The head of a drone camera nods between two cheeks. You design the back and left cheek in one piece; the right cheek is separate, so that the head can slide in. Origin: the head's middle, x left, y aft, z up.

The head is 34 mm wide and sweeps a radius of 27.3. Its tilt motor, 22 x 8 mm, has its fixed back at x 25. Behind us the roll motor, also 22 x 8, turns us by its face at y 32.5. Both have three M2 threads on a 12 mm circle and 5 mm bores. A flat lead, 2.3 x 0.7 mm, must be laid in from outside, from the roll bore to the tilt bore.

The right cheek meets our end at x -17.6, with two screws at y 30.25, z ±6. An 18 mm cap, 1.5 thick, closes our cheek outside.

The roll motor's fixed rim, from y 33.1, has a slot at radii 10.6 to 14, 57° each side of straight down and ending at y 36. Roll must stop there at 48°.

The head weighs 94 g; allow 10 g. Make 100 a year.

Every gram here has to be turned by small motors, so I choose PA12, sintered flat to keep the L-shaped arm within the layers.

The back spans y 28 to 32.5, which leaves 0.7 mm to the head's sweep. It is 20 mm high, with a 26 mm round where the roll motor bolts on. The side arm is 4.9 mm thick and starts 0.6 mm from the head. If one cheek took a 10 g side shake alone, 9.2 N x 28 mm over 16 x 4.9² / 6 gives 4 MPa, with the groove's width left out.

The cheek is 29 mm across and tapers to 21. It houses the tilt motor and has a recess for the cap.

An open groove 4 mm wide leads round the corner, which is chamfered so that the lead bends gently. A dog 9° each side of straight down runs in the 57° slot and stops at 48°. Two 1.8 mm holes take self-tapping screws for the other cheek.

The model, in build123d:

```python
"""Yoke."""

import math
from build123d import *

GIMBAL_MOTOR = (22, 8)
GIMBAL_PCD = 12
GIMBAL_WALL = 2
STATOR_SEAT, STATOR_L, ROTOR_ROOM = GIMBAL_MOTOR[0] + 0.5, 3, GIMBAL_MOTOR[0] + 1.2
LEAD_W = 4
ROLL_DOG, ROLL_DOG_L, ROLL_DOG_ANGLE = (ROTOR_ROOM / 2, GIMBAL_MOTOR[0] / 2 + 2), 3, 9
HEAD_W = 34
CHEEK_D, CHEEK_X, CHEEK_TIP_D, CHEEK_CAP, CHEEK_SEAM = (29, (17.6, 23, 29), 21, (18, 1.5), 20.3)
YOKE_Y, YOKE_H, YOKE_X = (28, 32.5), 20, 22.5
YOKE_SCREWS = [(sum(YOKE_Y) / 2, z) for z in (-6, 6)]
ROLL_BACK = YOKE_Y[1] + GIMBAL_MOTOR[1]


def sin(angle):
    return math.sin(math.radians(angle))


def cos(angle):
    return math.cos(math.radians(angle))


def polar(pcd, angles):
    return [(pcd / 2 * cos(a), pcd / 2 * sin(a)) for a in angles]


GIMBAL_SCREWS = polar(GIMBAL_PCD, (30, 150, 270))
WAYS = {"x": Vector(1, 0, 0), "y": Vector(0, 1, 0), "z": Vector(0, 0, 1)}
CUT = Mode.SUBTRACT


def across(way, level):
    return {"x": Plane.YZ.offset(level), "y": Plane.XZ.offset(-level), "z": Plane.XY.offset(level)}[way]


def boss(d, start, end, at=((0, 0),), way="z", mode=Mode.ADD):
    with BuildSketch(across(way, start), mode=Mode.PRIVATE) as plan:
        with Locations(*at):
            Circle(d / 2)
    extrude(plan.sketch, end - start, dir=WAYS[way], mode=mode)


def bore(d, start, end, at=((0, 0),), way="z"):
    boss(d, start, end, at, way, CUT)


def pad(w, h, start, end, at=((0, 0),), way="z", r=0, mode=Mode.ADD):
    with BuildSketch(across(way, start), mode=Mode.PRIVATE) as plan:
        with Locations(*at):
            RectangleRounded(w, h, r) if r else Rectangle(w, h)
    extrude(plan.sketch, end - start, dir=WAYS[way], mode=mode)


def block(xs, ys, zs, r=0, mode=Mode.ADD):
    pad(abs(xs[1] - xs[0]), abs(ys[1] - ys[0]), *zs, [(sum(xs) / 2, sum(ys) / 2)], "z", r, mode)


def prism(corners, start, end, way="z", mode=Mode.ADD):
    with BuildSketch(across(way, start), mode=Mode.PRIVATE) as plan:
        Polygon(*corners, align=None)
    extrude(plan.sketch, end - start, dir=WAYS[way], mode=mode)


def sector(radii, middle, half, start, end, way="z", mode=Mode.ADD, at=(0, 0)):
    """A piece of a ring, which reaches half to each side of the angle middle."""
    with BuildSketch(across(way, start), mode=Mode.PRIVATE) as plan:
        with Locations(at):
            Polygon((0, 0), *polar(4 * radii[1], [middle + half * k / 2 for k in range(-2, 3)]), align=None)
            Circle(radii[1], mode=Mode.INTERSECT)
            Circle(radii[0], mode=CUT)
    extrude(plan.sketch, end - start, dir=WAYS[way], mode=mode)


def turned(profile, place=Location(), mode=Mode.ADD):
    """Revolves corners (radius, height) about the z axis of a place."""
    at = Plane(place)
    with BuildSketch(Plane(at.origin, at.x_dir, -at.y_dir), mode=Mode.PRIVATE) as half:
        Polygon(*profile, align=None)
    revolve(half.sketch, Axis(at.origin, at.z_dir), mode=mode)


def countersink(place, above):
    """For an ISO 10642 M2 screw whose head lies at the place."""
    turned([(0, above), (2.24, above), (2.24, 0), (1.1, -1.14), (1.1, -GIMBAL_WALL - 0.1), (0, -GIMBAL_WALL - 0.1)], place, CUT)


ROLL_MOTOR = Pos(0, ROLL_BACK, 0) * Rot(90, 0, 0)
ROLL_ROTOR = ROLL_MOTOR * Rot(0, 0, 30)  # the lead leaves between two screws
TILT_MOTOR = Pos(HEAD_W / 2 + GIMBAL_MOTOR[1], 0, 0) * Rot(0, -90, 0)


def stator_screws(motor):
    return [motor * Pos(x, y, -GIMBAL_WALL) * Rot(180, 0, 0) for x, y in GIMBAL_SCREWS]


def rotor_screws(motor):
    return [motor * Pos(x, y, GIMBAL_MOTOR[1] + GIMBAL_WALL) for x, y in GIMBAL_SCREWS]


def motor_room(motor):
    """A seat for the stator, which opens out round the rotor."""
    seat, room = STATOR_SEAT / 2, ROTOR_ROOM / 2
    turned([(0, 0), (seat, 0), (seat, STATOR_L - 0.6), (room, STATOR_L), (room, GIMBAL_MOTOR[1]), (0, GIMBAL_MOTOR[1])], motor, CUT)


def cheek(side):
    """One side of the yoke: its arm and the round cheek, with a recess for the cap."""
    inner, knee, tip = CHEEK_X
    with BuildSketch(across("z", -YOKE_H / 2), mode=Mode.PRIVATE) as arm:
        Polygon(*[(side * x, y) for x, y in ((inner, 0), (YOKE_X, 0), (YOKE_X, YOKE_Y[1]), (inner, YOKE_Y[1]))][::side], align=None)
        fillet(arm.vertices().sort_by_distance((side * YOKE_X, YOKE_Y[1], 0))[0], 4)
    extrude(arm.sketch, YOKE_H, dir=WAYS["z"])
    r = CHEEK_D / 2
    turned([(0, inner), (r - 0.5, inner), (r, inner + 0.5), (r, CHEEK_SEAM - 0.5), (r - 0.5, CHEEK_SEAM), (r, CHEEK_SEAM + 0.5), (r, knee), (CHEEK_TIP_D / 2, tip), (CHEEK_CAP[0] / 2 + 0.1, tip),
            (CHEEK_CAP[0] / 2 + 0.1, tip - CHEEK_CAP[1]), (0, tip - CHEEK_CAP[1])], Rot(0, side * 90, 0))


wall = HEAD_W / 2 + GIMBAL_MOTOR[1]
with BuildPart() as part:
    cheek(1)
    block((-CHEEK_X[0], CHEEK_X[0]), YOKE_Y, (-YOKE_H / 2, YOKE_H / 2))
    boss(GIMBAL_MOTOR[0] + 4, *YOKE_Y, way="y")
    sector(ROLL_DOG, 270, ROLL_DOG_ANGLE, YOKE_Y[1], YOKE_Y[1] + ROLL_DOG_L, "y")
    motor_room(TILT_MOTOR)
    for place in rotor_screws(ROLL_ROTOR) + stator_screws(TILT_MOTOR):
        countersink(place, 2.6)
    bore(1.8, -CHEEK_X[0], -CHEEK_X[0] + 6, YOKE_SCREWS, "x")
    # Open groove that the flat lead is laid in
    floor_x, floor_y = YOKE_X - 1.3, YOKE_Y[1] - 1.2
    prism([(-1.5, floor_y), (floor_x - 2.4, floor_y), (floor_x, floor_y - 2.4), (floor_x, 15.6), (wall - 0.4, 11), (wall - 0.4, -2.5), (31, -2.5), (31, 35), (-1.5, 35)], -LEAD_W / 2, LEAD_W / 2, mode=CUT)

result = part.part
```
